A driver climbs into our truck over this part and rests his feet on it. It also closes the foot room off from the compartment in front.

Take the tread's top as height zero. The foot room is 490 wide between a centre wall and a side frame, both of steel and weldable. Its rear wall stands 435 behind the front face that the driver's toes meet. That front has to reach up to the underside of a cover plate at 655. Ballast lies below, its top at 25 under zero, so keep above that. A rubber mat will be glued to the tread.

Allow for 1.5 kN from one foot in the middle. Wet shoes are normal. Quantity: 300 a year.

Tread and front can be one sheet with a single fold, which leaves no seam at the toes to collect dirt and water. I laser-cut it from S235 and fold it to 90° with a 6 mm inside radius. It is welded in and painted with the chassis.

The foot load sets the gauge. Taken as a simple beam across the 490 mm width, a 435 mm deep tread sees 1,500 × 490 / 4 = 184 N m. In 4 mm sheet that gives 158 MPa; in 3 mm it would be 282, above the steel's 235 yield. The fold in front and the welded rear edge help further.

At 4 mm the tread's underside stays 21 mm above the ballast, so it needs no ribs below. The top stays plain for the mat.

The model, in build123d:

```python
"""Step.

x runs forward, y to the left from the centre wall's face, z up from the floor. The tread's top, the brief's zero, lies at z = 330,
and the face that the toes meet at x = -385.
"""

import math
from build123d import *

THIN = 10
HALF = 500
DECK_Z = 1000
BULKHEAD_X, COWL_X, COWL_T = -820, -385, 15
BULKHEAD_TOP = DECK_Z - COWL_T
LEFT_IN = HALF - THIN
STEP_Z, STEP_T = 330, 4


def flank(y):
    """Sketch plane (x, z) at y; it looks to the right."""
    return Plane.XZ.offset(-y)


def trace(corners, closed=True):
    """Lines and tangent arcs through the corners."""
    points, stops = [Vector(*c[:2]) for c in corners], []
    for k, (c, p) in enumerate(zip(corners, points)):
        if len(c) < 3 or not c[2]:
            stops.append((p,))
            continue
        a, b = (points[k - 1] - p).normalized(), (points[(k + 1) % len(points)] - p).normalized()
        half = math.acos(a.dot(b)) / 2
        leg = c[2] / math.tan(half)
        stops.append((p + a * leg, p + (a + b).normalized() * (c[2] / math.sin(half) - c[2]), p + b * leg))
    edges = []
    for here, there in zip(stops, stops[1:] + stops[:closed]):
        if len(here) == 3:
            edges.append(Edge.make_three_point_arc(*here))
        if (there[0] - here[-1]).length > 1e-6:
            edges.append(Edge.make_line(here[-1], there[0]))
    return Wire(edges)


def outline(corners, plane=Plane.XY, less=()):
    """Sketch of an outline, less other outlines."""
    with BuildSketch(plane) as sketch:
        add(Face(trace(corners)))
        for opening in less:
            add(Face(trace(opening)), mode=Mode.SUBTRACT)
    return sketch.sketch


def beside(corners, t):
    """The open line that runs t to the left of the given one."""
    points, out = [Vector(*c[:2]) for c in corners], []
    ways = [(b - a).normalized() for a, b in zip(points, points[1:])]
    for c, p, a, b in zip(corners, points, ways[:1] + ways, ways + ways[-1:]):
        q = p + Vector(-a.Y - b.Y, a.X + b.X) * (t / (1 + a.dot(b)))
        out.append((q.X, q.Y, c[2] - t * math.copysign(1, a.cross(b).Z)) if len(c) > 2 else (q.X, q.Y))
    return out


def folded(corners, t):
    """Section of a folded sheet: one face runs through the corners, the metal lies to its left."""
    return corners + beside(corners, t)[::-1]


with BuildPart() as step:
    extrude(outline(folded([(COWL_X, BULKHEAD_TOP), (COWL_X, STEP_Z, 6), (BULKHEAD_X, STEP_Z)], STEP_T), flank(LEFT_IN)), LEFT_IN)

result = step.part
```
